A robot carriage runs on two profile rails that lie under sheet covers. This part links one guide block to the carriage deck, and 900 are needed a year. Datum: centre of the block's top face, x along the rail, y outboard.
- Guide block: 60 wide, 97.4 long over its plastic ends, four M8 on a 40 square.
- Deck underside: 74.5 up; two M10 screws come down at x ±30, y −52 and reach 17.5 below it.
- Rail cover: comes in from outboard as far as y −3, its underside 41 up.
- Rack: y −65 to −41, its top 21 below the datum.
- At the end of travel a 50 mm rubber buffer, centred at y −53 and 13 up, strikes the part's end face. It must not hit the block.
- Load: 7 kN up or down. Both rails should use the same part.

The cover closes the way straight up from the block, so the load has to step inboard before it rises. The carrier is an L: a 20 mm shelf on the block and a post 36 mm wide, 74.5 mm high, which passes the cover's edge with 31 mm to spare and stays 21 mm over the rack.

The step bends the shelf. At the inner row of screw holes the stress is 7,000 × 32 / ((100 − 2 × 9) × 20² / 6) = 41 MPa, low for S235.

It is milled from a sawn block in two set-ups. That gives two flat, parallel faces with no weld to pull them out of true, and blackening leaves their size alone. At 100 mm long it stands 1.3 mm past each end of the guide block, so the buffer, which bulges as it is squeezed, meets the steel first. The holes are symmetrical along the rail, and the same part turned round fits the other side.

CAD program (FreeCAD, mm):

```python
"""Block carrier. It lies on a guide block, under the cover, and reaches up to the deck."""

import math
import FreeCAD as App
import Part
from FreeCAD import Vector

METRIC = {3: (0.5, 3.4, 5.5, 2.5), 4: (0.7, 4.5, 7, 3), 5: (0.8, 5.5, 8.5, 4), 6: (1, 6.6, 10, 5), 8: (1.25, 9, 13, 6),
          10: (1.5, 11, 16, 8), 12: (1.75, 13.5, 18, 10), 16: (2, 18, 24, 14), 20: (2.5, 22, 30, 17)}


def grid(xs, ys, zs):
    return [Vector(x, y, z) for x in xs for y in ys for z in zs]


BEAM_H = 160
BEAM_Z = 30
BED_TOP = BEAM_Z + BEAM_H
SEAT_T = 12
SEAT_TOP = BED_TOP + SEAT_T
RAIL_Y = 265
BLOCK_H = 45
BLOCK_W = 60
BLOCK_PITCH = 40
DECK_TOP = 340
DECK_T = 20
DECK_LOW = DECK_TOP - DECK_T
DECK_PAD = 1.5  # the carriers' seats in the deck's underside are milled so deep
PAD_LOW = DECK_LOW + DECK_PAD
CARRIER_L, CARRIER_IN, CARRIER_POST, CARRIER_T = 100, 195, 36, 20
BLOCK_TOP = SEAT_TOP + BLOCK_H


def block(x0, x1, y0, y1, z0, z1):
    return Part.makeBox(x1 - x0, y1 - y0, z1 - z0, Vector(x0, y0, z0))


def holes(shape, points, d, depth):
    """Holes into a face that looks up."""
    return shape.cut([Part.makeCylinder(d / 2, depth, p, Vector(0, 0, -1)) for p in points])


def taps(shape, points, m, depth):
    """Threads at the major diameter; under a blind one the tap drill runs two pitches on."""
    shape = holes(shape, points, m, depth)
    return holes(shape, points, m - METRIC[m][0], depth + 2 * METRIC[m][0])


def thread_depth(m, length, grip):
    return length - grip + math.ceil(2 * METRIC[m][0])


post = CARRIER_IN - RAIL_Y
post_top = PAD_LOW - BLOCK_TOP
block_threads = grid([-BLOCK_PITCH / 2, BLOCK_PITCH / 2], [-BLOCK_PITCH / 2, BLOCK_PITCH / 2], [CARRIER_T])
carrier_bolts = grid([-30, 30], [post + CARRIER_POST / 2], [post_top])

carrier = block(-CARRIER_L / 2, CARRIER_L / 2, post, BLOCK_W / 2, 0, CARRIER_T)
carrier = carrier.fuse(block(-CARRIER_L / 2, CARRIER_L / 2, post, post + CARRIER_POST, 0, post_top)).removeSplitter()
carrier = holes(carrier, block_threads, 9, CARRIER_T)
carrier = taps(carrier, carrier_bolts, 10, thread_depth(10, 25, DECK_T - DECK_PAD - 11))

result = carrier
Part.show(result)
```
